A welding robot stands on a low welded pedestal with four upright legs. Eight identical ties join neighbouring legs, so that the pedestal doesn't rack when the arm starts and stops. 480 a year.

- The legs are 80 square with R10 corners, and their facing sides are 220 apart.
- Height is counted from the top of the foot plate. The top plate's underside is at 223.
- Four ties are centred at 60. The other four lie directly under the top plate.
- Between the two levels an opening at least 90 high stays free for hoses.
- Each tie is welded to the legs at both ends, and must not stand out past the legs' sides.
- Load: up to 450 N m of bending in the vertical plane at each end, reversing.

Racking bends these ties at their ends, so what counts is the section at the weld. A 60 × 40 × 4 hollow section, laid with its 40 upright, has a modulus of 8.1 cm³. At 450 N m that is 55 MPa, far below yield. Reversing, it swings by 110 MPa at the welds, so their fatigue life is to be tested.

Laid flat, it leaves the opening from 80 to 183, or 103 mm, for the hoses. On edge the same tube would leave only 73. Its 60 mm width just covers the flat of the leg's face, and the side welds fill the start of the leg's rounded corners.

The piece is a plain tube of S355, sawn square to 220. It needs no holes or notches, since the legs' faces are flat where it meets them, and all eight are alike.

The model, in OpenSCAD:

```openscad
// Pedestal brace.

$fn = 96;

LEG = 80;
LEG_PITCH = 300;
BRACE = [60, 40];

module rounded_rectangle(w, h, r) {
    offset(r = r)
        square([w - 2 * r, h - 2 * r], center = true);
}

// Cold-formed hollow section.
module tube_section(w, h, wall) {
    difference() {
        rounded_rectangle(w, h, 2 * wall);
        rounded_rectangle(w - 2 * wall, h - 2 * wall, wall);
    }
}

// Along x about its middle, w along y and h along z.
module tube(w, h, wall, length) {
    rotate([90, 0, 90])
        linear_extrude(height = length, center = true)
            tube_section(w, h, wall);
}

tube(BRACE[0], BRACE[1], 4, LEG_PITCH - LEG);
```
